Please design the top of a painted chest of drawers. Take x from the centre line and y back from the face of the case's neck. The case below is 1,032 mm wide, with its front at y = 0 and its back at y = 538, where it stands against a wall. The top should overhang the front and sides a little and have a moulded edge there.

It rests on two level rails, 25 mm thick, at y = 3 to 78 and y = 464 to 520. Both are drilled from below for 4 x 45 screws at x = ±110 and ±330, on y = 42 and y = 492. Nothing may show on the upper face. People will put 50 kg on it, and it lives in heated rooms where solid wood moves. We need 300 a year.

A board this wide would move across the grain in solid wood and pull at its screws, so I use 25 mm MDF, routed from sheet and painted. It overhangs 15 mm at the front and sides and is flush at the back, which makes it 1,062 x 553 mm.

The moulding is made of shapes that stock cutters give: from the top down, a step 3 mm high and 9 mm wide, an 8 mm ovolo, and a lower edge eased by 2 mm. It runs round three edges; the wall hides the fourth.

The screws pass through 25 mm of rail and reach 20 mm into the board. Their 2.8 mm pilots are 20.5 mm deep, which leaves 4.5 mm under the visible face. Between the rails the board spans only 386 mm, so 50 kg spread over it bends it there by about 0.1 mm.

CAD program (CadQuery, mm):

```python
"""Top."""

import cadquery as cq

NECK = 516
REAR = 538
TOP_T, OVERHANG = 25, 15
STEP_H, STEP_W, OVOLO_R = 3, 9, 8  # moulding of the top
EASE_R = 2  # eased edges
LARGE = (4, 45)  # countersunk wood screws
PILOT = {LARGE: 2.8}
PILOT_OVER = 0.5
TOP_RAIL_T = 25
TOP_SCREW_X, TOP_SCREW_Y = (-330, -110, 110, 330), {"front": 42, "rear": 492}
TOP_SCREWS = [(x, y) for y in TOP_SCREW_Y.values() for x in TOP_SCREW_X]


def pilot_depth(screw, through):
    return screw[1] - through + PILOT_OVER


width, depth, corner = 2 * (NECK + OVERHANG), REAR + OVERHANG, (True, False, False)
top = (
    cq.Workplane("XY", origin=(0, REAR - depth, 0))
    .box(width, depth, TOP_T - STEP_H, centered=corner)
    .faces(">Z").edges("not >Y").fillet(OVOLO_R)
    .faces("<Z").edges("not >Y").fillet(EASE_R)
)
step = (
    cq.Workplane("XY", origin=(0, REAR - depth + STEP_W, TOP_T - STEP_H))
    .box(width - 2 * STEP_W, depth - STEP_W, STEP_H, centered=corner)
)
pilot_holes = (
    cq.Workplane("XY")
    .pushPoints(TOP_SCREWS)
    .circle(PILOT[LARGE] / 2)
    .extrude(pilot_depth(LARGE, TOP_RAIL_T))
)

result = top.union(step).cut(pilot_holes)
```
